A battery charger has three hot components in a row near one edge of its circuit board. They need a common cooler that stands on the board. Datum: the board's top and the middle of the cooler's flat mounting face.

- Components, each held by one M3 screw 20 mm above the board: rectifier at x -18 (22 mm wide, 4 W), resistor at x 0 (10.4 mm wide, 11 W), transistor at x 18 (16 mm wide, 8 W).
- The board has two 3.2 mm holes at x ±25.5, 10 mm behind the mounting face, for M3 x 16 screws from below. The board is 1.6 mm thick, and 6 mm spacers stand on it.
- A 50 mm fan blows straight down from 70 mm above the board. Its middle is at x -5, 3 mm in front of the mounting face. The air is at up to 55 °C and must get away underneath.
- Made 2,000 times a year at low cost.

Air comes from above, so the fins stand upright and every cut across the part is the same. That makes it a 60 mm length sawn from an extrusion in 6063-T6, then drilled, tapped and tumbled. On its spacers it reaches 66 mm, 4 short of the fan, and the air leaves through the 6 mm gap below.

A 58 x 5 mm web spreads the heat and gives each component screw 5 mm of thread. Six fins, 1.6 mm thick and 15 mm long, stand at 6 mm pitch. They are placed so that all three screw holes come out clear of them.

The ends are solid posts of 7 x 20 mm. Each takes a board screw, which enters 16 - 7.6 = 8.4 mm of a 10 mm thread.

Fins and posts have about 0.015 m² of side surface. The post at x 25.5 stands beside the fan, but the back of the web between the fins, not counted here, makes up for its 0.002 m². With 40 W/m²K in the fan's stream, 23 W gives 23/(40 x 0.015) = 38 K, so the sink runs near 93 °C in the hottest air. This is to be tested, as less than half of the fan is over the sink.

CAD program (build123d, mm):

```python
"""Heat sink."""

from build123d import *

T = 1.2
BEZEL = 34
BAT_L = 151
BAT_W = 65
SLACK_L = 4
TRAY_L = 3 * BAT_L + BAT_W + 2 * T + SLACK_L
TRAY_Y = BEZEL + 6
BULKHEAD = TRAY_Y + TRAY_L
PCB = 1.6
STANDOFF = 10
SINK_AT, SINK_L, SINK_W, SINK_TALL, SINK_LIFT, SINK_WEB = (58, 22), 58, 20, 60, 6, 5
SINK_SCREWS, SINK_TAP, SINK_DRILL = [(x, -SINK_W / 2) for x in (-25.5, 25.5)], 10, 13
FET_X = 18
RESISTOR_X = 0
BRIDGE_X = -18
FET_Z = 20
DOWN = (Align.CENTER, Align.CENTER, Align.MAX)
CUT = Mode.SUBTRACT


def seats(points, z=0, on=Location()):
    return [on * Pos(x, y, z) for x, y in points]


FLIP = Rot(180, 0, 0)
CHARGER = Pos(21, BULKHEAD + 4, STANDOFF)
SINK = CHARGER * Pos(*SINK_AT, PCB)
FET, RESISTOR, BRIDGE = [SINK * Pos(x, 0, FET_Z) * Rot(90, 180, 0) for x in (FET_X, RESISTOR_X, BRIDGE_X)]


def pierce(places, d, depth=T):
    with Locations(*places):
        Cylinder(d / 2, depth, align=DOWN, mode=CUT)


def sink_profile():
    with BuildSketch() as s:
        Rectangle(SINK_L, SINK_WEB, align=DOWN[1:])
        with GridLocations(6, 0, 6, 1):
            Rectangle(1.6, SINK_W, align=DOWN[1:])
        with Locations(*SINK_SCREWS):
            Rectangle(7, SINK_W)
    return s.sketch


with BuildPart() as p:
    extrude(Plane.XY.offset(SINK_LIFT) * sink_profile(), amount=SINK_TALL)
    for d, depth in ((3, SINK_TAP), (2.5, SINK_DRILL)):
        pierce([seat * FLIP for seat in seats(SINK_SCREWS, SINK_LIFT)], d, depth)
    pierce([SINK.inverse() * place for place in (FET, RESISTOR, BRIDGE)], 3, SINK_WEB)

result = p.part
```
